- Job: guides the foot of a sliding post inside a fixed column tube, and ends the post's upward travel.
- Post: steel tube, 25 mm outside. A 5 x 35 mm cross pin is pressed through it. The pin's axis is the datum.
- Column tube: 37 mm bore, stainless steel.
- Upper stop: a fixed steel ring, 25.2 mm bore and 36.7 mm outside, must meet the bush 15 mm above the datum.
- Below the datum the post runs on for 35 mm, which is the room there.
- Load: about 1.1 kN sideways with the post at its highest. About 100 N upward if someone lifts the stand by its head with the clamps slack.
- Motion: 200 mm strokes by hand, a few times a day, without grease.
- Indoors. 400 a year.

The bush must slide dry on stainless steel, so I turn it from acetal bar.

The outside is 36.6 mm, which leaves 0.2 mm all round in the 37 mm tube. The bore is 25.1 mm, an easy push onto the post. It is 30 mm long, 15 to each side of the pin, so its upper end meets the stop ring where it should. The side load then gives 1,100 / (36.6 × 30) = 1.0 MPa, which is light for acetal.

One 5.1 mm cross hole takes the pin. The pin is 35 mm long in a 36.6 mm bush, so each end lies 0.8 mm below the surface and cannot scratch the tube. The outer edges have 1 mm chamfers, which lead the bush into the tube.

The part in CadQuery (millimetres):

```python
"""Guide bush, upright on z = 0; the pin's axis, the brief's datum, lies along y at z = 15."""

import cadquery as cq

LEAD_IN = 0.5
OUTER_D, OUTER_WALL = 40, 1.5
INNER_D = 25
BUSH_L = 30
BUSH_PIN_D = 5

OUTER_BORE = OUTER_D - 2 * OUTER_WALL

piece = (
    cq.Workplane("XY")
    .circle((OUTER_BORE - 0.4) / 2)
    .extrude(BUSH_L)
    .faces("|Z")
    .edges()
    .chamfer(1)
    .faces(">Z")
    .workplane()
    .hole(INNER_D + 0.1)
    .faces("|Z")
    .edges(cq.selectors.RadiusNthSelector(0))
    .chamfer(LEAD_IN)
)

holes = (
    cq.Workplane("XZ", origin=(0, 0, BUSH_L / 2))
    .circle((BUSH_PIN_D + 0.1) / 2)
    .extrude(OUTER_BORE / 2 + 2, both=True)
)

result = piece.cut(holes)
```
